A round-topped lighted sign lies along the top of a drink dispenser. Two of these parts close its ends and hold its translucent cover in place; they come off to change the lamp.

Heights are from the tower's flat top, widths about the sign's centre line:
- A steel channel, 72.8 mm wide with 17 mm sides, ends in an upright flange 60 mm wide and 20 mm high. The flange has a 3.2 mm pilot hole at 12 mm for a 4.2 mm tapping screw.
- The cover is 2 mm thick and 70 mm wide outside, with a semicircular top at 143.4 mm. It ends 0.8 mm short of the flange's outer face and is not fastened otherwise.
- No light should leak at the joint.
- Indoors, wiped daily, in full view.
- Yearly need: 6,000.

The cover has no fixing of its own, so the cap has to grip it. I make the cap a shallow hood, 79 mm wide, 146.5 mm high and 23 mm deep, with a 2.5 mm wall. It reaches about 20 mm over the cover's end, which holds the cover down and hides the joint. The foot is open, so the cap slides on over the channel.

A 6 mm recess in the outer face stiffens it. Its back bulges inward just inside the cover and leaves a slot that keeps the cover's edge in line. The recess starts 26 mm up: below it the wall stays flat against the channel's flange, where one screw through a 4.8 mm hole holds the cap.

ABS suits injection moulding with a good visible surface. The walls are even, the sides have 1° of draft and the recess 5°, so a plain two-part mould is enough and one cap fits both ends.

The model, in CadQuery:

```python
"""End cap, modelled lying on its inner rim: x runs across the sign, y up from the tower's flat top,
and z along the sign from that rim to the outer face."""

import cadquery as cq

DRAFT = 1
SIGN_R = 39.5
SIGN_SIDE = 107
SIGN_SCREW = 12
END_L, END_WALL, END_BORDER, END_RECESS, END_SILL, END_CORNER = 23, 2.5, 9.5, 6, 26, 5


def arch(radius, foot, z0, z1, taper, corner=0):
    """A round-topped block between two heights along z, narrowing by the taper."""
    outline = (
        cq.Workplane("XY", origin=(0, 0, z0))
        .moveTo(-radius, SIGN_SIDE)
        .lineTo(-radius, foot + corner)
    )
    if corner:
        outline = outline.tangentArcPoint((-radius + corner, foot), relative=False)
    outline = outline.lineTo(radius - corner, foot)
    if corner:
        outline = outline.tangentArcPoint((radius, foot + corner), relative=False)
    return (
        outline.lineTo(radius, SIGN_SIDE)
        .threePointArc((0, SIGN_SIDE + radius), (-radius, SIGN_SIDE))
        .close()
        .extrude(z1 - z0, taper=taper)
    )


def end_cap_room():
    inner, back = END_L - END_WALL, END_L - END_RECESS - END_WALL
    return arch(SIGN_R - END_WALL, -20, 0, inner, DRAFT).cut(
        arch(SIGN_R - END_BORDER + END_WALL, END_SILL - END_WALL, inner, back, 5, END_CORNER + END_WALL)
    )


def level_edges(z):
    """Selects the edges lying at a height, beyond the screw hole."""
    return cq.selectors.BoxSelector(
        (-SIGN_R, SIGN_SCREW + 3, z - 0.1), (SIGN_R, SIGN_SIDE + SIGN_R, z + 0.1)
    )


cap = (
    arch(SIGN_R, 0, 0, END_L, DRAFT)
    .faces(">Z").edges("not <Y").fillet(3)
    .cut(end_cap_room())
    .cut(arch(SIGN_R - END_BORDER, END_SILL, END_L, END_L - END_RECESS, 5, END_CORNER))
)
cap = cap.newObject(cap.faces(">Z").val().innerWires()).edges().fillet(1.5)
cap = cap.faces(">Z").workplane(origin=(0, SIGN_SCREW, END_L)).hole(2 * 2.4)

# the inside edges: around the room's ceiling and the floor of the recess
result = cap.edges(level_edges(END_L - END_WALL) + level_edges(END_L - END_RECESS)).fillet(1)
```
